This piece joins the right rear landing leg to the frame of a 101 kg drone. The leg is a 30 mm tube with a 2 mm wall.

Take as datum the point where the leg's axis meets the underside of the 2.5 mm deck. From there the leg runs down, 22.5° off the deck's normal, heading outboard and turned 36° aft. Its end stops 36 mm along the axis. An M5 cross bolt, parallel to the deck and square to the leg, passes 74 mm along.

Three M5 screws come down from above: two at 12.1 mm outboard and 8.8 mm fore and aft, through rail and deck, and one 11 mm inboard, through the deck alone. They reach 7 to 7.5 mm below the deck.

The leg carries 250 N standing, plus landing knocks from any side. Outdoor use; 3,000 a year.

A slanting bore under a flat top, with material spread along the rail, is awkward to mill from solid but natural to cast. At 3,000 a year I die-cast it in A380, bore and tap it, and powder-coat it.

The tube enters 56 mm, almost twice its diameter, so sideways knocks are taken by the bore and the cross bolt only keeps the leg in. The bore is 30.2 mm; above it a narrower cored hole leaves the shoulder that stops the tube.

The barrel, about 37 mm across, flares into two gussets that run along the rail to a base of roughly 79 x 44 mm. They are hollowed from above to keep the walls even. A 6.8 mm roof closes the bore and gives the screws their thread. Two flats, 35 mm apart, seat the cross bolt's head and nut.

The model, in CadQuery:

```python
"""Rear leg socket right."""

import math
import cadquery as cq

CLEAR = {3: 3.4, 4: 4.5, 5: 5.5, 6: 6.6, 8: 9}  # ISO 273 medium
HOOP_D = 30
LEG_SPLAY, LEG_TILT, LEG_SEAT, LEG_END, LEG_BOLT, LEG_FLAT, LEG_ROOF, LEG_THREAD = 36, 22.5, 36, 92, 74, 17.5, 6.8, 9
LEG_PATTERN = [(15, -LEG_SPLAY), (15, LEG_SPLAY), (11, 180)]  # its screws by radius and angle from outboard
LEG_BORE, LEG_BARREL, LEG_FLARE, LEG_BASE = HOOP_D + 0.2, 37.6, 58, [(50, 0, 8), (0, 24, 20), (-50, 0, 8), (0, -24, 20)]


def outline(corners, plane, height=0):
    """A wire through rounded corners (u, v, radius)."""
    spots, ends = [cq.Vector(u, v) for u, v, _ in corners], []
    for k, (p, (_, _, r)) in enumerate(zip(spots, corners)):
        a, b = (spots[k - 1] - p).normalized(), (spots[(k + 1) % len(spots)] - p).normalized()
        half = a.getAngle(b) / 2
        ends.append((p + a * (r / math.tan(half)), p + (a + b).normalized() * (r / math.sin(half) - r), p + b * (r / math.tan(half))))
    path = cq.Workplane(plane).workplane(offset=height).moveTo(ends[-1][2].x, ends[-1][2].y)
    for start, middle, end in ends:
        path = path.lineTo(start.x, start.y).threePointArc((middle.x, middle.y), (end.x, end.y))
    return path.close().val()


def square(half, r):
    return [(-half, -half, r), (half, -half, r), (half, half, r), (-half, half, r)]


def polar(r, angle):
    return r * math.cos(math.radians(angle)), r * math.sin(math.radians(angle))


def tapered(corners, by):
    """The rhombus moved inward, each radius about its old centre."""
    a, b = corners[0][0], corners[1][1]
    scale = 1 - by * math.hypot(a, b) / (a * b)
    return [(u * scale, v * scale, r - by) for u, v, r in corners]


# The deck's underside as a left socket sees it, and the screws in it
tilt = math.radians(LEG_TILT)
along = polar(1, 90 - LEG_SPLAY)
deck = cq.Plane(
    origin=(0, 0, 0),
    xDir=(along[0] * math.cos(tilt), along[1], -along[0] * math.sin(tilt)),
    normal=(math.sin(tilt), 0, math.cos(tilt)),
)
screws = [polar(r, -90 - a) for r, a in LEG_PATTERN]

# Where the flare meets the barrel, with x along the rail
waist = cq.Plane(origin=(0, 0, -LEG_FLARE), xDir=(deck.xDir.x, deck.xDir.y, 0), normal=(0, 0, 1))


def leg_flare(shrink=0):
    r = LEG_BARREL / 2
    ring = [(*polar(r * math.sqrt(2), 90 * k), r - 0.5) for k in range(4)]
    wires = [outline(tapered(LEG_BASE, shrink), deck), outline(tapered(ring, shrink), waist)]
    return cq.Workplane(obj=cq.Solid.makeLoft(wires, True))


def leg_hollows():
    """Both gussets are cored from above."""
    r = LEG_BARREL / 2 - 0.7
    barrel = cq.Solid.makeLoft([outline(square(r, r - 1), waist), outline(square(r - 2, r - 4), waist, 80)], True)
    wedge = (
        cq.Workplane(cq.Plane(origin=waist.origin, xDir=waist.yDir, normal=waist.xDir))
        .polyline([(-4, 13), (4, 13), (15, 80), (-15, 80)])
        .close()
        .extrude(60, both=True)
    )
    return leg_flare(2.6).cut(cq.Workplane(obj=barrel)).intersect(wedge)


def leg_socket_casting():
    """z along the left leg. The barrel flares into two gussets along the rail; its roof takes the screws."""
    r = LEG_BORE / 2 - 0.3
    roof = cq.Workplane(deck).workplane(offset=-LEG_ROOF).rect(100, 100).extrude(50)
    bore = (
        cq.Workplane("XZ")
        .polyline([(0, -LEG_END), (r, -LEG_END), (r - 1, -20), (r - 1.7, 5), (0, 5)])
        .close()
        .revolve(360, (0, 0), (0, 1))
        .cut(roof)
        .faces(">Z")
        .edges()
        .fillet(0.6)
    )
    length, top = LEG_END - LEG_FLARE, LEG_BARREL / 2 - 0.1
    barrel = cq.Solid.makeCone(top - length * math.tan(math.radians(0.8)), top, length, cq.Vector(0, 0, -LEG_END), cq.Vector(0, 0, 1))
    return leg_flare().union(cq.Workplane(obj=barrel)).cut(leg_hollows()).cut(bore)


def make_leg_socket():
    bottom = cq.Workplane("XY", origin=(0, 0, -LEG_END))
    seat = bottom.circle(LEG_BORE / 2).extrude(LEG_END - LEG_SEAT)
    flats = (
        bottom.pushPoints([(0, way * (LEG_FLAT + 30) / 2) for way in (-1, 1)])
        .rect(60, 30 - LEG_FLAT)
        .extrude(LEG_END + 8 - LEG_BOLT)
    )
    bolt = cq.Workplane("XZ").center(0, -LEG_BOLT).circle(CLEAR[5] / 2).extrude(HOOP_D, both=True)
    part = leg_socket_casting().cut(seat).cut(flats).cut(bolt)

    # the cored hole and the tap drill
    drill = (
        cq.Workplane("XZ")
        .polyline([(0, 0), (2.5, 0), (2.5, -LEG_THREAD), (2.1, -LEG_THREAD), (2.1, -LEG_THREAD - 3.3), (0, -LEG_THREAD - 4.55)])
        .close()
        .revolve(360, (0, 0), (0, 1))
        .val()
    )
    for u, v in screws:
        part = part.cut(cq.Workplane(obj=drill.moved(deck.location * cq.Location(cq.Vector(u, v, 0)))))
    return part.mirror("XZ")


result = make_leg_socket()
```
